This arm carries one motor of a folding quadcopter and swings by hand on an upright hinge.

Datum: hinge axis at the eye's underside; x toward the motor, y left, z up.

1. A fixed drum, 8.76 in diameter and 3.2 high, enters from below. A fixed plate with a 5.2 bore lies above, from z 6.65 to 8.45. The pocket round the hinge is 12.0 in diameter at its floor.
2. Fixed stops meet the root's sides at y ±5.5.
3. Motor: rim centre at x 87.5, z 8.2; axis leaning 5° toward 110° from x. Its base, 16 in diameter, sits 2.2 below the rim on three M1.6 screws on a 10 circle.
4. Three 0.7 wires run unseen from the motor and up through the hinge.
5. A plunger 2.6 wide slides along x onto the drum, with 7 N behind it and up to 21 N sideways.
6. A separate cover closes the underside, with 1.4 screws at x 37 and 66. A wedge on it, from x 17.5 to 19.35, is the seat of the plunger's spring and leans on the arm.
7. Thrust 0.53 N, torque 11 mN m. 100,000 a year.

The arm is a light beam that must hide its wires and hold a leaning motor. I mould it in ABS as a channel with 1 mm walls, open below, so that one core forms the whole inside and wires and plunger go in from there.

The root ends in a round eye, 11.6 mm across, that drops over the drum. On top stands a hollow trunnion of 5 mm for the plate. Its 3 mm bore passes all three wires, so they only twist when the arm folds.

Two ribs guide the plunger with 0.11 mm of play a side at its top and, through their draft, 0.15 mm at its underside. One is tied to the wall and 1.1 mm thick. The other stands free beside a 1.1 mm lane for the wires, so it is 1.7 mm thick.

Left solid, the tie nearest the drum is too thick to mould well: with guide and outer wall it makes a lump 3.6 mm across, which sinks beside the stop's face and the eye's bore. So a pin on the core leaves a pocket there from x 4.9 to 5.9 and y -3.8 to -2.7, open below and up to z 4.65. The thickest spot is then about 2.6 mm, where the 1.8 mm wall meets the 1.95 mm roof. The pocket stops 0.2 mm short of the guide, whose front corner keeps 0.75 mm; right up to the guide, it would leave only 0.55 mm.

The motor sits on a 1 mm web in a cup. The recess flares by 6.5°. With the seat leaning 5°, its steepest side still has 1.5° of draft.

The part in CadQuery (millimetres):

```python
"""Front left arm."""

import math
import cadquery as cq

ARM_WALL = 1.0
SEAM = 0.05
SMALL_SCREW = dict(pilot=1.1, boss=3.0)
ROTOR_LEAN = 5
EYE_R, EYE_H, ROOT_HALF, ARM_HALF, ARM_BEVEL, CUP_R = 5.8, 6.6, 5.5, 6, 1.7, 10
FRONT = dict(angle=-20.4, reach=87.5, rim=8.2, step=(24, 31), under=(-1.4, -1.3), knee=8.5, top=10.2)
COVER_SCREWS = (37, 66)
TRUNNION_D = 5
TRUNNION_BORE = 3
EYE_WALL = 1.3
DRUM_H = 3.2
RETAINER_T = 1.8
RETAINER_GAP = 0.05
PLUNGER_HALF = 1.3
PLUNGER_BACK = 11.6
ROOT_ROOF_Z = 4.65
TIED_GUIDE_T, FREE_GUIDE_T, LANE_WIDE = 1.1, 1.7, 1.1  # the plunger's guide beside the wires has no ties to the wall, so it is thicker
FREE_GUIDE_BACK = PLUNGER_HALF + 0.1 + FREE_GUIDE_T
KEEPER_FACE = 4.9
WEDGE_T = 1.85
SPRING = dict(fitted_length=5.9)
SPRING_SEAT = PLUNGER_BACK + SPRING["fitted_length"]
MOTOR_SEAT = -2.2
MOTOR_BASE_D = 16
MOTOR_PCD = 10


def lean(height, angle):
    return abs(height) * math.tan(math.radians(angle))


def rib(x0, x1, y0, y1, z0, z1, draft=0.6):
    """A rectangle raised from z0 to z1, narrowing by its draft on the way."""
    length, width, by = abs(x1 - x0), abs(y1 - y0), 2 * lean(z1 - z0, draft)
    return (
        cq.Workplane("XY", origin=((x0 + x1) / 2, (y0 + y1) / 2, z0))
        .rect(length, width)
        .workplane(offset=z1 - z0)
        .rect(length - by, width - by)
        .loft(ruled=True)
    )


def post(at, d, z0, z1, draft=0.6):
    """A boss or core pin, d across at z0, narrowing toward z1."""
    return cq.Solid.makeCone(
        d / 2, d / 2 - lean(z1 - z0, draft), abs(z1 - z0),
        cq.Vector(at[0], at[1], z0), cq.Vector(0, 0, z1 - z0),
    )


def turned(profile, at=(0, 0)):
    """An (r, z) outline revolved about an upright axis."""
    return (
        cq.Workplane("XZ", origin=(at[0], at[1], 0))
        .polyline(profile)
        .close()
        .revolve(360, (0, 0, 0), (0, 1, 0))
    )


def pilot(at, screw, z0, z1):
    """A thread-forming screw's hole, from its mouth at z0, with a lead-in."""
    r = screw["pilot"] / 2
    return turned([(0, z0 - 0.3), (r + 0.2, z0 - 0.3), (r + 0.2, z0), (r, z0 + 0.3), (r - lean(z1 - z0, 0.5), z1), (0, z1)], at)


def motor_seat(arm):
    """The middle of the cup's rim in the arm's own frame, leaning aft; +x stays along the arm."""
    a = math.radians(arm["angle"])
    return cq.Location(cq.Vector(arm["reach"], 0, arm["rim"]), cq.Vector(math.cos(a), -math.sin(a), 0), -ROTOR_LEAN)


def underside(arm, lift=0):
    (s0, s1), (z1, z2), reach = arm["step"], arm["under"], arm["reach"]
    return [(s, z + lift) for s, z in ((-20, 0.2), (s0, 0.2), (s1, z1), (reach - CUP_R - 1, z2), (reach + 25, z2))]


def under_arm(arm, lift):
    outline = [(-20, -50), *underside(arm, lift), (arm["reach"] + 25, -50)]
    return cq.Workplane("XZ").polyline(outline).close().extrude(40, both=True)


def arm_stations(arm):
    reach, cup = arm["reach"], arm["reach"] - CUP_R
    return [(0, ROOT_HALF, EYE_H, 0.15), (7, ROOT_HALF, EYE_H, 0.15), (12, ROOT_HALF, EYE_H, ARM_BEVEL - 0.65), (26, ROOT_HALF, EYE_H, ARM_BEVEL - 0.65),
            (33, ARM_HALF, arm["knee"], ARM_BEVEL - 0.3), (cup - 2, ARM_HALF, arm["top"], ARM_BEVEL), (cup + 1, ARM_HALF + 0.7, arm["top"], ARM_BEVEL + 0.5), (reach - 5, ARM_HALF + 2.4, arm["top"] - 1, ARM_BEVEL + 1)]


def beam(arm, wall=0):
    """The arm's beam, or its channel; it runs on below the rim."""
    sections = []
    for s, half, top, bevel in arm_stations(arm):
        def slant(z):
            return half - wall - (z - 1.2) * lean(1, 1)

        knee, roof = top - bevel - 0.41 * wall, top - wall
        if bevel > 1:
            edge = slant(knee) - (roof - knee)
        elif wall:
            knee, edge = roof - 0.3, slant(roof) - 0.3
        else:
            edge = slant(knee) - (roof - knee) * 0.6
        side = [(slant(-10), -10), (slant(knee), knee), (edge, roof)]
        outline = side + [(-y, z) for y, z in reversed(side)]
        sections.append(cq.Wire.makePolygon([cq.Vector(s, y, z) for y, z in outline], close=True))
    return cq.Workplane(obj=cq.Solid.makeLoft(sections, True))


def cup_body(arm, wall=0):
    return post((arm["reach"], 0), 2 * (CUP_R - wall + lean(arm["under"][1] + 11, 1)), -10, 14, 1)


def arm_room(arm):
    """Channel, eye and the hollow under the motor's seat."""
    over_seat = post((0, 0), 2 * (CUP_R + 2.4) + 0.9, 16, MOTOR_SEAT - ARM_WALL, 6.5).moved(motor_seat(arm))
    return (
        beam(arm, ARM_WALL)
        .union(cup_body(arm, ARM_WALL))
        .cut(over_seat)
        .union(post((0, 0), 2 * (EYE_R - EYE_WALL + 0.03), -2, EYE_H - ARM_WALL - 0.01))
    )


def motor_screw_spots():
    return [(MOTOR_PCD / 2 * math.cos(math.radians(a)), MOTOR_PCD / 2 * math.sin(math.radians(a))) for a in (0, 120, 240)]


def height_on(line, s):
    return next(z0 + (z1 - z0) * (s - s0) / (s1 - s0) for (s0, z0), (s1, z1) in zip(line, line[1:]) if s0 <= s <= s1)


def cover_level(arm, s):
    return height_on(underside(arm), s)


def roof_level(arm, s):
    return height_on([(at, top) for at, _, top, _ in arm_stations(arm)], s)


def root_ribs():
    """In the root's channel: thick walls, ties and roof for the stops, and the plunger's guides and keeper, and the rib that backs the cover's wedge. The wires pass on one side."""
    roof, rim = EYE_H - ARM_WALL + 0.3, 0.2 + ARM_WALL
    front, back, guide = KEEPER_FACE + 0.2, PLUNGER_BACK, PLUNGER_HALF + 0.1
    seat = SPRING_SEAT + WEDGE_T + SEAM
    bore = post((0, 0), 2 * (EYE_R - EYE_WALL + 0.06), -2, EYE_H)
    walls = ((0.6, back + 4, FREE_GUIDE_BACK + LANE_WIDE, 4.8), (back + 3, seat + 1.45, 3.7, 4.8), (0.6, back + 1.5, -3.7, -4.8))
    ribs = [rib(*wall, roof, rim).cut(bore) for wall in walls]
    ribs += [rib(s0, s1, -guide - 0.5, -4.2, roof, rim + 0.1).cut(bore) for s0, s1 in ((1.5, 6.9), (8.4, 9.7), (11.2, 12.5))]
    ribs += [rib(front - 0.25, back + 1, k * guide, k * (guide + thick), roof, rim) for k, thick in ((1, FREE_GUIDE_T), (-1, TIED_GUIDE_T))]
    ribs.append(rib(front - 0.3, back + 1.45, -4.7, guide + 0.5, roof, ROOT_ROOF_Z))
    root = cq.Workplane("XY").box(front, 12, EYE_H, centered=(False, True, False)).union(bore)
    ribs.append(rib(-6, front, -4.75, 0, roof, ROOT_ROOF_Z).intersect(root))
    ribs.append(rib(KEEPER_FACE - 1.2, KEEPER_FACE, -0.85, 0.85, roof, DRUM_H + 0.4))
    ribs.append(rib(seat - 0.03, seat + 1.45, -4.8, 1.7, roof, rim))
    return ribs


def make_left_arm(arm):
    seat = motor_seat(arm)
    part = (
        beam(arm)
        .union(cup_body(arm))
        .cut(under_arm(arm, ARM_WALL))
        .union(post((0, 0), 2 * EYE_R, 0, EYE_H))
        .cut(cq.Solid.makeCone(CUP_R + 0.3, CUP_R + 2.4, 16).moved(seat))
        .cut(post((0, 0), MOTOR_BASE_D + 1.2, 1, MOTOR_SEAT, 6.5).moved(seat))
        .cut(arm_room(arm))
    )

    # Ribs of the root and the hollow trunnion
    for each in root_ribs():
        part = part.union(each)
    part = part.cut(rib(4.9, 5.9, -3.8, -2.7, 1, ROOT_ROOF_Z))  # pocket in the tie nearest the drum, against sink marks
    top = EYE_H + RETAINER_GAP + RETAINER_T
    part = part.union(turned([(0, EYE_H - 0.3), (TRUNNION_D / 2, EYE_H - 0.3), (TRUNNION_D / 2, top - 0.3), (TRUNNION_D / 2 - 0.3, top), (0, top)]))
    part = part.cut(turned([(0, 4), (TRUNNION_BORE / 2 + 0.7, 4), (TRUNNION_BORE / 2 + 0.7, EYE_H - ARM_WALL - 0.1), (TRUNNION_BORE / 2, EYE_H - 0.3), (TRUNNION_BORE / 2, top + 1), (0, top + 1)]))

    # Holes for the motor's screws, shaft and leads; bosses for the cover
    for (x, y), d in [*[(p, 1.95) for p in motor_screw_spots()], ((0, 0), 4.4), ((-5.9, 0), 3.4)]:
        at = (seat * cq.Location(cq.Vector(x, y, MOTOR_SEAT - ARM_WALL / 2))).toTuple()[0]
        part = part.cut(cq.Workplane("XY", origin=at).circle(d / 2).extrude(1, both=True))
    for s in COVER_SCREWS:
        low = cover_level(arm, s) + 2.5
        boss = beam(arm, ARM_WALL / 2).intersect(post((s, 0), SMALL_SCREW["boss"] + 0.1, 12, low))
        part = part.union(boss).cut(pilot((s, 0), SMALL_SCREW, low, roof_level(arm, s) - ARM_WALL - 0.1))
    return part


result = make_left_arm(FRONT)
```
